- Purpose: a low fastening point on top of an underwater vehicle, for the lines that steady it while it hangs from a crane and lash it down on deck.
- It stands on the middle of a flat stainless foot, 220 mm along the hull, 130 mm across and 12.7 mm thick.
- Rope: 12 mm. It must pass through the part, and also hold when hitched round it.
- Pull: up to 3 kN, a third of the vehicle's weight, upwards or along the deck.
- Sea water, wet ropes and knocks.
- Twelve are needed a year.

Rope wear and salt water point to stainless 316, which also welds straight to the foot. With twelve a year, each is milled from 31.75 mm plate in a vise, as one profile cut through the thickness.

The cleat is 116 mm long and only 32 mm high. The sides lean in from a 100 mm base to an 88 mm neck, and the horns reach out over the neck, so a hitched rope cannot ride up.

A 52 x 14 mm window takes the 12 mm rope. The bar above it is 11 mm high. With 3 kN in the middle of a 52 mm span and its edges rounded, it sees about 64 MPa, even as a simply supported beam. The long base gives the weld a good length against a sideways pull. On square edges at the window, the neck and the horns a loaded rope would chafe through, so all of them, but for those at the foot, are rounded to 3 mm on both faces with a corner-rounding cutter. The horns' lower corners have a radius of 4 mm in the profile, as 2 mm would be too tight for such a round to follow.

The model, in FreeCAD:

```python
"""Deck cleat, lying on its side: x runs along the hull, y up from the foot, and z through the thickness from one face."""

import math
import FreeCAD as App
import Part
from FreeCAD import Vector

CLEAT, CLEAT_WINDOW = (116, 31.75, 32), (52, 14)


def outline(*corners):
    """A face through corners (x, y). A third number chamfers the corner or, if negative, rounds it."""
    stops = []
    for before, corner, after in zip(corners[-1:] + corners[:-1], corners, corners[1:] + corners[:1]):
        here, size = Vector(*corner[:2]), corner[2] if len(corner) > 2 else 0
        back, on = (Vector(*before[:2]) - here).normalize(), (Vector(*after[:2]) - here).normalize()
        half = back.getAngle(on) / 2
        leg = size if size >= 0 else -size / math.tan(half)
        crown = here + (back + on).normalize() * (size - size / math.sin(half)) if size < 0 else None
        stops.append((here + back * leg, crown, here + on * leg))
    edges = []
    for (start, crown, end), following in zip(stops, stops[1:] + stops[:1]):
        if not start.isEqual(end, 1e-6):
            edges.append(Part.Arc(start, crown, end).toShape() if crown is not None else Part.LineSegment(start, end).toShape())
        if not end.isEqual(following[0], 1e-6):
            edges.append(Part.LineSegment(end, following[0]).toShape())
    return Part.Face(Part.Wire(edges))


def slot(length, width, x, y):
    """A face with round ends, length overall along x, centred on (x, y)."""
    r = width / 2
    left, right = x - length / 2 + r, x + length / 2 - r
    return Part.Face(Part.Wire([
        Part.LineSegment(Vector(left, y - r, 0), Vector(right, y - r, 0)).toShape(),
        Part.Arc(Vector(right, y - r, 0), Vector(right + r, y, 0), Vector(right, y + r, 0)).toShape(),
        Part.LineSegment(Vector(right, y + r, 0), Vector(left, y + r, 0)).toShape(),
        Part.Arc(Vector(left, y + r, 0), Vector(left - r, y, 0), Vector(left, y - r, 0)).toShape(),
    ]))


half, thick, high = CLEAT[0] / 2, CLEAT[1], CLEAT[2]
side = [(half - 8, 0), (half - 17, high - 13, -7), (half, high - 9, -4), (half, high, -5)]
cleat = outline(*side, *[(-x, *rest) for x, *rest in side[::-1]]).extrude(Vector(0, 0, thick))
cleat = cleat.cut(slot(*CLEAT_WINDOW, 0, high / 2 - 2).extrude(Vector(0, 0, thick)))
cleat = cleat.makeFillet(3, [edge for edge in cleat.Edges if edge.CenterOfMass.y > 1 and abs(edge.CenterOfMass.z - thick / 2) > 1])  # for the rope's sake, on both faces; the foot's edges stay square for the weld

result = cleat
Part.show(result)
```
